Body of a hand compression tool, 30,000 a year. x runs from the handle pivot, z from the underside.

- Lever, 18.6 mm wide: 4.5 mm pivot at x 0, z 28. Its 3 mm stop pin swings on a 14.7 mm radius, from 24° below horizontal to 8° above.
- Plunger, 18.6 mm wide, slides on the floor. Its 4.5 mm cross pin travels x 54.3 to 72.7 at z 11.5.
- End wall, 18.8 mm wide, x 121.5 to 126.3, with an 8 mm tenon downward; a 3 mm pin each side at x 123.9, z 12.5.
- Jaws, 2.28 mm thick at x 120.3, reach outside from z 15.4 up as they swing.
- Jaw spring: 8.2 mm wide strip under the floor and up the outside of both walls, centred at x 121.5; prongs enter at z 20.8; 2 mm rivet at x 116.
- Nose pin 3 mm at x 13.5, z 10.5. Latch wire 1.5 mm at x 113.8, z 16.
- Jammed: 3.7 kN between pivot and end wall, 1.0 kN up at the pivot, 1.7 kN per end-wall pin.
- Damp, gritty sites.

Everything hangs on two side walls with holes in line, so I fold one channel from 1.9 mm S355MC, the cold-forming grade that takes its 1.55 mm inside bends, in a progressive die. It is 22.8 mm wide, 19 mm inside.

Tall cheeks reach the pivot, 16.5 mm walls run past the plunger, and 27.2 mm ears hold the end wall and jaws. The neck at x 33 decides the thickness. Jammed, 3.71 kN × 18 mm less 0.985 kN × 32.6 mm leaves about 35 N·m on two walls 13 mm high: 322 MPa, plus 75 of pull. That is above the 355 MPa yield of as-rolled S355MC, so the frame is carbonitrided and quenched, which also hardens the slots against grit. Chrome plate keeps off damp.

The pivot holes and curved slots get 0.2 mm of play, the straight slots 0.4, and the spring pins' holes none. A notch at x 123.4 ends the floor's bends, so beyond it the ears stay flat down to their feet. A narrower tongue of floor runs on between them for the tenon. The notch is 2.4 mm wide for the jaw spring's sake: where that wraps the bends it reaches x 125.6, and the ears' square feet begin at 125.8, so they clear it by 0.2 mm. Behind a 2 mm notch they would foul it by as much.

CAD program (FreeCAD, mm):

```python
"""Frame."""

from math import atan2, cos, degrees, hypot, radians, sin, tan
import FreeCAD as App
import Part
from FreeCAD import Vector

WIDTH, FRAME_T, FRAME_BEND = 22.8, 1.9, 1.55
HALF, INNER = WIDTH / 2, WIDTH / 2 - FRAME_T
PIVOT_Z, AXIS_Z, WALL_Z, EAR_Z = 28, 11.5, 16.5, 27.2
FLOOR_START, BEND_END, EAR_START, EAR_END, BEND_Z = 33, 123.4, 125.8, 132.6, FRAME_T + FRAME_BEND
CHEEK = [(FLOOR_START, 0, 0), (BEND_END, 0, 0), (BEND_END, 4.5, 0.95), (EAR_START, 4.5, 0.95), (EAR_START, BEND_Z, 0), (EAR_END, BEND_Z, 0),
         (EAR_END, 14, 40), (131, EAR_Z, 4.5), (116.3, EAR_Z, 4), (109, WALL_Z, 13), (27.6, WALL_Z, 5), (27, 38, 5), (-15, 34.6, 7.8),
         (9.6, 3.6, 17), (FLOOR_START, BEND_Z, 1)]
EAR_FOOT = [(EAR_START, BEND_Z, 0), (EAR_START, 0.6, 1), (EAR_END, 0.6, 2), (EAR_END, BEND_Z, 0)]  # stays flat, behind the bend's relief and clear of the jaw spring
FLOOR_END, FLOOR_TAB_W = 131, 13.2  # the floor runs on between the ears
SLOT_START, SLOT_END = 54.2, 72.9
WINDOW_X, WINDOW_Z, WINDOW_D = 121.5, 20.8, 8.4
LATCH_AT, LATCH_HOLE = (113.8, 16), 2
NOSE_PIN_AT = (13.5, 10.5)
NOSE_PIN_D = 3
PLAY = 0.2  # of a pin in a punched hole, and on each side of what runs between the walls
FIT = 0.1  # of the tenon in its slot along x; the jaws' slots also lie this far behind the jaws' middle
LEVER_TILT, OPEN, SQUEEZE = 6, 27, 5
PIVOT_D = 4.5
TRAVEL_AT = (13.3, -6.2)
TRAVEL_D = 3
PLUNGER_PIN_D = 4.5
JAW_X = 120.3
JAW_T = 2.28
HORN_Z = 16.2
HORN_SLOT = 3.4
WALL_X = JAW_X + JAW_T / 2 + 0.06
WALL_T = 4.76
TENON_W = 8
WALL_PIN_Z = 12.5
WALL_PIN_D = 3
TAB_X = -5.5
TAB_RIVET = 2


def line(a, b):
    return Part.LineSegment(a, b).toShape()


def arc(a, b, c):
    return Part.Arc(a, b, c).toShape()


def outline(corners):
    """A face within corners (x, z, radius), the first of them sharp."""
    points = [Vector(x, 0, z) for x, z, _ in corners]
    edges = []
    at = points[0]
    for i in range(1, len(points)):
        corner, radius = points[i], corners[i][2]
        if radius:
            back = (points[i - 1] - corner).normalize()
            ahead = (points[(i + 1) % len(points)] - corner).normalize()
            half = back.getAngle(ahead) / 2
            start = corner + back * (radius / tan(half))
            end = corner + ahead * (radius / tan(half))
            middle = corner + (back + ahead).normalize() * (radius / sin(half) - radius)
            edges += [line(at, start), arc(start, middle, end)]
            at = end
        else:
            edges.append(line(at, corner))
            at = corner
    edges.append(line(at, points[0]))
    return Part.Face(Part.Wire(edges))


def across(face):
    """The face at y = 0 extruded to both sides, past the walls."""
    return face.translated(Vector(0, -WIDTH, 0)).extrude(Vector(0, 2 * WIDTH, 0))


def trough(width, bottom, radius):
    """A long block along x with its two lower edges rounded."""
    block = Part.makeBox(300, width, 100, Vector(-150, -width / 2, bottom))
    edges = [e for e in block.Edges if abs(e.CenterOfMass.x) < 1 and e.CenterOfMass.z < bottom + 1]
    return block.makeFillet(radius, edges)


def channel(side, width, thickness, bend):
    """Sheet folded to a U along x, with its web at z = 0 and two legs of that side view."""
    inside = trough(width - 2 * thickness, thickness, bend)
    return trough(width, 0, bend + thickness).cut(inside).common(across(side))


def slot(a, b, d):
    """A face of width d with round ends about a and b."""
    along = (b - a).normalize() * (d / 2)
    up = Vector(-along.z, 0, along.x)
    return Part.Face(Part.Wire([
        line(a + up, b + up),
        arc(b + up, b + along, b - up),
        line(b - up, a - up),
        arc(a - up, a - along, a + up),
    ]))


def frame_holes():
    reach, angle = hypot(*TRAVEL_AT), degrees(atan2(TRAVEL_AT[1], TRAVEL_AT[0])) + LEVER_TILT
    start, end = angle - SQUEEZE + 0.3, angle + OPEN - 0.3
    middle = (start + end) / 2
    radius = (TRAVEL_D + PLAY) / 2
    outer, inner = reach + radius, reach - radius
    tip, past = hypot(reach, radius), degrees(atan2(radius, reach))  # of the slot's round ends

    def swing(r, a):
        return Vector(r * cos(radians(a)), 0, PIVOT_Z + r * sin(radians(a)))

    travel = Part.Face(Part.Wire([
        arc(swing(outer, start), swing(outer, middle), swing(outer, end)),
        arc(swing(outer, end), swing(tip, end + past), swing(inner, end)),
        arc(swing(inner, end), swing(inner, middle), swing(inner, start)),
        arc(swing(inner, start), swing(tip, start - past), swing(outer, start)),
    ]))
    holes = [
        across(travel),
        across(slot(Vector(SLOT_START, 0, AXIS_Z), Vector(SLOT_END, 0, AXIS_Z), PLUNGER_PIN_D + 2 * PLAY)),
        across(slot(Vector(JAW_X - FIT, 0, HORN_Z), Vector(JAW_X - FIT, 0, WINDOW_Z), HORN_SLOT)),
    ]
    for (x, z), d in (((0, PIVOT_Z), PIVOT_D + PLAY), (NOSE_PIN_AT, NOSE_PIN_D), (LATCH_AT, LATCH_HOLE), ((WINDOW_X, WINDOW_Z), WINDOW_D),
                      ((WALL_X + WALL_T / 2, WALL_PIN_Z), WALL_PIN_D)):
        holes.append(Part.makeCylinder(d / 2, 2 * WIDTH, Vector(x, -WIDTH, z), Vector(0, 1, 0)))
    return holes[0].multiFuse(holes[1:])


def floor_holes():
    length, width = WALL_T + FIT, TENON_W + 1
    tenon = Part.makeBox(length, width, FRAME_T, Vector(WALL_X + WALL_T / 2 - length / 2, -width / 2, 0))
    upright = [e for e in tenon.Edges if abs(e.CenterOfMass.z - FRAME_T / 2) < 0.01]
    rivet = Part.makeCylinder((TAB_RIVET + PLAY) / 2, FRAME_T, Vector(WINDOW_X + TAB_X, 0, 0))
    return tenon.makeFillet(0.5, upright).fuse(rivet)


frame = channel(outline(CHEEK), WIDTH, FRAME_T, FRAME_BEND).cut(frame_holes())
for y in (-HALF, INNER):
    frame = frame.fuse(outline(EAR_FOOT).translated(Vector(0, y, 0)).extrude(Vector(0, FRAME_T, 0)))
frame = frame.fuse(
    Part.makeBox(FLOOR_END - BEND_END, FLOOR_TAB_W, FRAME_T, Vector(BEND_END, -FLOOR_TAB_W / 2, 0))
)
frame = frame.cut(floor_holes())

result = frame.removeSplitter()
Part.show(result)
```
